- Long wall beside the central tunnel of a transport robot's chassis; a battery and a drawer, both 276 mm wide, slide along it. 120 a year.
- Datum: floor under the robot's centre; x lengthwise, y sideways, z up. Tunnel face at y 140; deck underside at z 318.
- Welded neighbours, with 40 mm tabs: tunnel floors (5 thick) at x ±200 and ±400, z 37.5; cross walls (5 thick) at x ±152.5, z 160 and 235; side floors (4 thick) at x ±250, z 129 and x ±380, z 162.
- End walls stand at x ±465 to ±470, each with a slot at z 215 to 255.
- Welded flat on, without tabs: on the outer face, a boss 44 mm across and 10 thick round each pivot hole, and deck posts 25 mm square at x ±167.5 and ±452.5, z 278 to 318; on the tunnel face, 10 mm hold-down bars at z 57.5 to 67.5 over the drawer and z 173.5 to 183.5 over the battery.
- 20 mm pivot pins at x ±240, z 80: up to 4.5 kN each, shared with a wall 143 mm further out. They end at y 141, with a 1 mm chamfer.
- Travel stops bear on faces at x ±500: M6 at y 156, z 68; 6 mm pin at z 88.
- A drive motor and its leads cross within x ±50, below z 230, and move 10 mm. Other leads pass sideways above z 185.

Everything here meets one flat plane except the travel stops, which need a face across the tunnel's end. I cut the wall from 5 mm S235 and bend both ends outward, so the stops' threads and pin holes sit in the same piece and the tunnel stays clear. These holes begin 3 mm from the bend, so they are drilled after bending, which would pull them out of shape.

Slots with 0.2 mm of play all round take the neighbours' tabs and locate them for welding. Only the tunnel floors' slots are open below: their tabs lie flush with the wall's lower edge, so wall and floors are set on one flat table. A tab at each end enters the end wall.

Each pin stops 1 mm short of the tunnel face and has a 1 mm chamfer, so it bears on 3 mm of this wall. If that alone took a whole pin load, the bearing stress would be 4500 / (20 × 3) = 75 MPa, a third of S235's yield strength, so 5 mm is enough. The boss adds another 10 mm. The pivot holes are reamed after welding, in line with the outer wall, because welding moves them.

A notch 110 mm wide and open below rises to z 240 and clears the motor and its leads. Two windows, 235 x 105 mm, let the other leads through and leave a 28 mm strip under the deck.

CAD program (CadQuery, mm):

```python
"""Inner wall."""

import cadquery as cq

deck_top = 328
core_x = 470
wall = 5
belly_z = 35
tunnel_y = 140
tunnel_x1 = 500
inner_y = tunnel_y + wall
bay_x = 150
deck_t = 10
bay_t = 4
wall_z = 131
step_z = 164
deck_z = deck_top - deck_t
motor_notch = (55, 240)
tab_w, tab_play = 40, 0.2
floor_tab_x, bay_tab_x, low_tab_z, high_tab_z = (200, 400), (250, 380), 160, 235
wall_window = (195, 430, 185, 290)
nose_y = 168
stop_screw = (156, 68)
stop_pin = (156, 88)
wheel_d = 160
axle_z = wheel_d / 2
dowel_d = 6
pivot_x = 240
pin_d = 20
press = 0.03  # the holes for the travel stops' pins are reamed so much under size


def both(values):
    return [s * v for v in values for s in (-1, 1)]


bay_tabs = [(bay_tab_x[0], wall_z - bay_t / 2), (bay_tab_x[1], step_z - bay_t / 2)]
pivots = [(x, axle_z) for x in both([pivot_x])]

end, flat = core_x - wall, tunnel_x1 - 3 * wall
half = [motor_notch, (motor_notch[0], belly_z), (flat, belly_z), (flat, step_z), (end, step_z),
        (end, high_tab_z - tab_w / 2), (core_x, high_tab_z - tab_w / 2), (core_x, high_tab_z + tab_w / 2), (end, high_tab_z + tab_w / 2), (end, deck_z)]
x0, x1, z0, z1 = wall_window
face = cq.Workplane("XZ", origin=(0, inner_y, 0))

windows = (
    face.pushPoints([(x, (z0 + z1) / 2) for x in both([(x0 + x1) / 2])])
    .rect(x1 - x0, z1 - z0)
    .extrude(wall)
    .edges("|Y")
    .fillet(15)
)

plate = (
    face.polyline(half + [(-x, z) for x, z in half[::-1]])
    .close()
    .extrude(wall)
    .edges("|Y")
    .edges(cq.selectors.BoxSelector(
        (-motor_notch[0] - 1, tunnel_y - 1, motor_notch[1] - 1),
        (motor_notch[0] + 1, inner_y + 1, motor_notch[1] + 1),
    ))
    .fillet(10)
    .cut(windows)
    # slots for tabs, with their play
    .pushPoints([(s * x, z) for x, z in bay_tabs for s in (-1, 1)])
    .rect(tab_w + 2 * tab_play, bay_t + 2 * tab_play)
    .cutBlind(wall)
    .pushPoints([(x, belly_z + wall / 2) for x in both(floor_tab_x)])
    .rect(tab_w + 2 * tab_play, wall + 2 * tab_play)
    .cutBlind(wall)
    .pushPoints([(x, z) for x in both([bay_x + wall / 2]) for z in (low_tab_z, high_tab_z)])
    .rect(wall + 2 * tab_play, tab_w + 2 * tab_play)
    .cutBlind(wall)
    .pushPoints(pivots)
    .circle(pin_d / 2)  # H7, reamed after welding, in line with the outer wall's
    .cutBlind(wall)
)

# the bent end, with inside radius wall
flange = (
    cq.Workplane("XY", origin=(0, 0, belly_z))
    .moveTo(flat, tunnel_y)
    .lineTo(tunnel_x1 - 2 * wall, tunnel_y)
    .tangentArcPoint((tunnel_x1, tunnel_y + 2 * wall), relative=False)
    .lineTo(tunnel_x1, nose_y)
    .lineTo(tunnel_x1 - wall, nose_y)
    .lineTo(tunnel_x1 - wall, inner_y + wall)
    .tangentArcPoint((tunnel_x1 - 2 * wall, inner_y), relative=False)
    .lineTo(flat, inner_y)
    .close()
    .extrude(step_z - belly_z)
)
stop_face = cq.Workplane("YZ", origin=(tunnel_x1 - wall, 0, 0))
flange = (
    flange
    .cut(stop_face.center(*stop_screw).circle(6 / 2).extrude(wall))
    .cut(stop_face.center(*stop_pin).circle((dowel_d - press) / 2).extrude(wall))
)

result = plate.union(flange).union(flange.mirror("YZ"))
```
